Ninety-six pistons in a hand-worked pipetting head hang by their heads from this plate, which travels 18.4 mm up and down under a drive plate. The 4 mm shanks pass through it at 9 mm pitch, 12 by 8, each free to shift 0.1 mm sideways, while a foam pad above presses every 6 mm head down with about 4.2 N. From the middle of that array, the drive plate has 4.5 mm screw holes at x −49, 0 and 49, y ±41; return springs with seats up to 12 mm wide pass at x −28 and 36, y ±41.5, and 5 mm ejector rods at x ±18, y ±43.5; walls stand at x ±56, y −50 and y 48, only 10.6 mm is free below the drive plate at the bottom of the stroke, and 300 a year are needed.

The plate has to hold 96 heads at one level and still let each piston find its own seal. Holes of 4.2 mm give a 4 mm shank 0.1 mm all round, and a 6 mm head still covers the hole.

The pad pushes the plate away from the drive plate with 96 x 4.2 = 403 N, or 67 N on each of six M4 screws. These thread straight into the 5 mm plate, which leaves 5.6 mm free below it at the bottom of the stroke.

Springs and rods pass through four notches in the long sides, 30 mm wide. They end at y = 35.2, 0.3 mm clear of the widest spring seats, and leave 1.6 mm of metal beside the outer piston holes. The outline of 110 x 95 mm clears the nearest wall by 0.5 mm.

It is milled from 6061 and anodised. All holes are drilled from the face the heads rest on, so the pattern comes from one set-up.

CAD program (FreeCAD, mm):

```python
"""Piston plate. The long sides are cut back for the springs and ejector rods."""

import FreeCAD as App
import Part
from FreeCAD import Vector

WELL_PITCH, COLUMNS, ROWS = 9, 12, 8
WELLS = [((i - (COLUMNS - 1) / 2) * WELL_PITCH, (j - (ROWS - 1) / 2) * WELL_PITCH) for j in range(ROWS) for i in range(COLUMNS)]
PISTON_D = 4
PLATE = (110, 95)
PISTON_PLATE_T = 5
PLATE_HOLES = [(x, y) for x in (-49, 0, 49) for y in (-41, 41)]


def rounded_plate(length, width, radius, x=0, y=0):
    """Plate centred on (x, y), with rounded upright edges."""
    box = Part.makeBox(length, width, PISTON_PLATE_T, Vector(x - length / 2, y - width / 2, 0))
    upright = [e for e in box.Edges if e.BoundBox.ZLength > PISTON_PLATE_T / 2]
    return box.makeFillet(radius, upright)


def drills(points, d):
    return [Part.makeCylinder(d / 2, PISTON_PLATE_T, Vector(x, y, 0)) for x, y in points]


plate = rounded_plate(*PLATE, 3)
plate = plate.cut([rounded_plate(30, 20, 4, x, y) for x in (-57 / 2, 57 / 2) for y in (-45.2, 45.2)])
plate = plate.cut(drills(WELLS, PISTON_D + 0.2) + drills(PLATE_HOLES, 4))

result = plate
Part.show(result)
```
